Coolant is poured into this chiller from above, and some will be spilt. Design the cabinet's top cover, which surrounds the bath's mouth and sends spills down the outside.

Datum: cabinet centre, at the upper ends of the walls; y runs rearward. The walls measure 250 × 500 mm outside and carry the cover at front and rear; their sides end 1 mm below the datum, to clear its bends. The rear panel adds 2 mm behind them. A drip hood on that panel begins 25 mm below the datum. The walls have holes for 2.9 mm tapping screws in their sides at y ±212, 14.5 mm down.

The bath is centred at y 92. A rubber edge seal clips round the cover's opening, takes up 1.5 mm all round and must leave a clear mouth of 150 mm. The seal only presses on the tank's flange, so the cover can lift off for service.

It meets water, glycol and ethanol, and is wiped with 70% ethanol. Quantity: 1,500 a year.

Spills and wiping decide the material: 1 mm stainless 304, laser cut, folded and polished, has no paint to chip round the mouth.

All four edges turn down to a skirt 20 mm high. It overlaps the walls by at least 18 mm, so liquid runs off outside them, and it ends 6 mm above the drip hood. Below the bends the front and rear skirts run the full width and the side skirts stop 0.2 mm short of them, which closes the corners there without welding. At the bends each corner keeps an opening 2 mm square; it lies outside the walls, so what enters it still runs down outside them.

The outside width is 252.8 mm, for 0.4 mm of play on each side. The depth is 508 mm, which puts the rear skirt's inner face 1 mm clear of the rear panel.

The opening is 153 mm across, so 150 mm remains inside the seal. The four 3.2 mm screw holes are in the side skirts, and the upper face has no hole but the mouth.

CAD program (build123d, mm):

```python
"""Top. The origin is at the cabinet's centre on the cover's upper face, 1 mm above the brief's datum. HEIGHT and TOP_SCREW_Z count from the floor."""

from build123d import *

WIDTH, DEPTH = 250, 500
HEIGHT = 590
SKIN = 1
RIM = 20
SIDE = WIDTH / 2
OVERHANG, SKIRT_PLAY = 4, 0.4
SMALL_CLEAR = 3.2
TOP_SCREW_Y, TOP_SCREW_Z = (-212, 212), 574.5
BATH_Y, BATH_MOUTH = 92, 150
SEAL_WEB = 1.5
UP, DOWN = (Align.CENTER, Align.CENTER, Align.MIN), (Align.CENTER, Align.CENTER, Align.MAX)
X = Vector(1, 0, 0)
Z = Vector(0, 0, 1)


def facing(point, way):
    return Plane(Vector(point), z_dir=way).location


def holes(d, points, way=Z, shift=(0, 0, 0)):
    """Holes through the sheet that lies at each point."""
    with Locations(*[facing(Vector(p) + shift, way) for p in points]):
        Cylinder(d / 2, 10, mode=Mode.SUBTRACT)


def flange(length, leg, t=SKIN, angle=90):
    """A bend and its leg, rising from an edge that lies along x."""
    with BuildPart() as part:
        with BuildSketch(Plane.YZ):
            with BuildLine():
                bend = JernArc((0, t / 2), (1, 0), 1.5 * t, angle)
                PolarLine(bend @ 1, leg, angle)
            trace(line_width=t)
        extrude(amount=length / 2, both=True)
    return part.part


def tray(w, d, h, t=SKIN, sides=(0, 90, 180, 270)):
    with BuildPart() as part:
        Box(w - 4 * t, d - 4 * t, t, align=UP)
        for turn in sides:
            length, reach = (d, w) if turn % 180 else (w, d)
            add(Rot(0, 0, turn) * Pos(0, reach / 2 - 2 * t) * flange(length - 4 * t, h - 2 * t, t))
    return part.part


w, d = WIDTH + 2 * (SKIN + SKIRT_PLAY), DEPTH + 2 * OVERHANG
with BuildPart() as top:
    add(tray(w, d, RIM), rotation=(0, 180, 0))
    with Locations((0, 0, -2 * SKIN)):  # the skirts run on to close the corners
        with GridLocations(0, d - SKIN, 1, 2):
            Box(w, SKIN, RIM - 2 * SKIN, align=DOWN)
        with GridLocations(w - SKIN, 0, 2, 1):
            Box(SKIN, d - 2 * SKIN - 0.4, RIM - 2 * SKIN, align=DOWN)
    holes(BATH_MOUTH + 2 * SEAL_WEB, [(0, BATH_Y)])
    holes(SMALL_CLEAR, [(x, y, TOP_SCREW_Z - HEIGHT) for x in (-SIDE, SIDE) for y in TOP_SCREW_Y], X)

result = top.part
```
